- Carries a robot's turning neck on top of its column; two needed a year.
- Datum: the turning axis, at the top face of this part.
- Column: upright rectangular tube, 101.6 x 50.8 mm outside, 3.175 mm wall, centred on the axis. M5 screws enter through each narrow side, 13 mm below the tube's end and 10 mm to either side of centre.
- Two ball bearings, 25 x 37 x 7 mm, with a 14 mm spacer between them. The upper one is flush with the top face. Outer rings are to be held without play.
- Below the lower bearing a circlip for a 25 mm shaft is fitted from underneath; its lugs reach 33 mm across before it is spread.
- A motor plate lies on top, with M4 screws at (±41, ±14) mm.
- Load: neck and head, 2 kg, with their centre up to 60 mm off the axis.
- Indoors, dry, in view.

Both bearing seats must share one axis and stand square to the column, so this is one milled block of 6061 with both seats bored in one setting.

The off-centre head gives 2 kg x 9.81 x 60 mm = 1.2 N m. With bearing centres 21 mm apart that is 56 N on each, which is light. Room and alignment set the shape.

A 6 mm flange covers the tube's end, and a spigot reaches 26 mm into it with 0.2 mm of play all round. Four M5 threads in the spigot's ends take the side screws.

The 36.99 mm bore grips the outer rings by 0.01 mm and is 28 mm deep, for both bearings and spacer. Below it the bore narrows to 35 mm: a 1 mm shoulder carries the lower outer ring, and the circlip still has room to be spread. At its thinnest, the spigot has 3.5 mm of wall beside the bearings. Black powder coat finishes the visible flange.

CAD program (FreeCAD, mm):

```python
"""Neck base."""

import FreeCAD as App
import Part
from FreeCAD import Vector

PITCH = {2: 0.4, 3: 0.5, 4: 0.7, 5: 0.8, 6: 1, 8: 1.25}
PRESS = 0.01
COLUMN_W, COLUMN_D, COLUMN_WALL, COLUMN_TOP = 101.6, 50.8, 3.175, 968
PAN_BEARING = (25, 37, 7)
PAN_SPACER = 14
BASE_FLANGE, BASE_SPIGOT, BASE_BORE, BASE_SCREWS, BASE_SIDE_Z = 6, 26, 35, [(x, y) for x in (-41, 41) for y in (-14, 14)], 13
PAN_Z = COLUMN_TOP + BASE_FLANGE
SIDES = (1, -1)


def prism(w, d, r, start, end):
    """A block centred on z, from start to end, with its upright edges rounded."""
    block = Part.makeBox(2 * w, 2 * d, end - start, Vector(-w, -d, start))
    upright = [e for e in block.Edges if e.BoundBox.XLength < 0.001 and e.BoundBox.YLength < 0.001]
    return block.makeFillet(r, upright)


def tapped(start, way, m, deep):
    """A tapped hole: the drill goes on past the thread. A thread is drawn at its major diameter."""
    core = round(m - PITCH[m], 1) / 2
    depth = round(deep + 2 * PITCH[m], 2)
    thread = Part.makeCylinder(m / 2, deep, start, way)
    drill = Part.makeCylinder(core, depth, start, way)
    tip = Part.makeCone(core, 0, 0.6 * core, start + way * depth, way)
    return thread.multiFuse([drill, tip]).removeSplitter()


BASE_SIDE_SCREWS = [(s, y, COLUMN_TOP - BASE_SIDE_Z) for s in SIDES for y in (-10, 10)]
BASE_DEPTH, BASE_SEAT, PAN_SEAT = BASE_FLANGE + BASE_SPIGOT, 2 * PAN_BEARING[2] + PAN_SPACER, PAN_BEARING[1] - PRESS


def neck_base_holes():
    sides = [tapped(Vector(s * (COLUMN_W / 2 - COLUMN_WALL - 0.2), y, z - PAN_Z), Vector(-s, 0, 0), 5, 11) for s, y, z in BASE_SIDE_SCREWS]
    return [tapped(Vector(x, y, 0), Vector(0, 0, -1), 4, 9) for x, y in BASE_SCREWS] + sides


# The flange, and the spigot that enters the column.
w, d = COLUMN_W / 2, COLUMN_D / 2
gap = COLUMN_WALL + 0.2
flange = prism(w, d, 2, -BASE_FLANGE, 0)
spigot = prism(w - gap, d - gap, 8 - gap, -BASE_DEPTH, -BASE_FLANGE)
base = flange.fuse(spigot).removeSplitter()

r = PAN_SEAT / 2
seat = Part.makeCylinder(r, BASE_SEAT, Vector(0, 0, -BASE_SEAT))
bore = Part.makeCylinder(BASE_BORE / 2, BASE_DEPTH, Vector(0, 0, -BASE_DEPTH))
lead_in = Part.makeCone(r, r + 0.5, 0.5, Vector(0, 0, -0.5))
base = base.cut(seat.multiFuse([bore, lead_in]))

for hole in neck_base_holes():
    base = base.cut(hole)

result = base.removeSplitter()
Part.show(result)
```
